- Lets the toe or heel of a toy boxer roll on a table top.
- The axis is 3.5 mm above the floor at both places.
- Toe: a slot 2.8 mm wide and 7.6 mm long in the sole. Across it runs an axle channel 2.2 mm wide and 9.4 mm long, open at the top until the shoe closes it.
- Heel: a round recess of 7.8 mm diameter and 2.8 mm width between two cheeks, each with a 2.2 mm hole.
- At worst one roller carries the whole boxer, about 1.2 N.
- Dust and crumbs are likely; nobody oils it.
- Quantity: 240,000 a year, one shape for all four places.

Both seats open up for assembly, so wheel and axle can be one piece. That saves a separate pin at every place, 240,000 a year.

The tread is 7 mm in diameter to meet the floor from a 3.5 mm axis, and 2.4 mm wide, which leaves 0.2 mm on each side. The axle is 2 mm in diameter and 9 mm from end to end, so it turns freely in 2.2 mm seats and stays inside the toe's channel.

It is moulded in ABS with the axle along the pull. The parting line then runs round the middle of the tread, and one degree of draft makes the wheel slightly crowned and the axle slimmer toward its ends. Chamfers of 0.5 mm on the tread keep its edges off the slot. The load is far too small to matter.

The model, in CadQuery:

```python
"""Roller."""

import math
import cadquery as cq

DRAFT = 1
LEAD = 0.3  # lead-in chamfer
SLOPE = math.tan(math.radians(DRAFT))


def boss(d, width, edge=LEAD):
    """A drafted round boss, widest where it is nearest to the parting plane."""
    end = width / 2
    shoulder = end - edge
    shoulder_r = d / 2 - SLOPE * shoulder
    end_r = d / 2 - SLOPE * end - edge
    return (
        cq.Workplane("XY")
        .polyline([
            (-end, 0),
            (-end, end_r),
            (-shoulder, shoulder_r),
            (0, d / 2),
            (shoulder, shoulder_r),
            (end, end_r),
            (end, 0),
        ])
        .close()
        .revolve(360, (0, 0, 0), (1, 0, 0))
    )


ROLLER, ROLLER_WIDTH, ROLLER_AXLE, ROLLER_SPAN = 7, 2.4, 2, 9


def make_roller():
    return boss(ROLLER, ROLLER_WIDTH, 0.5).union(boss(ROLLER_AXLE, ROLLER_SPAN))


result = make_roller()
```
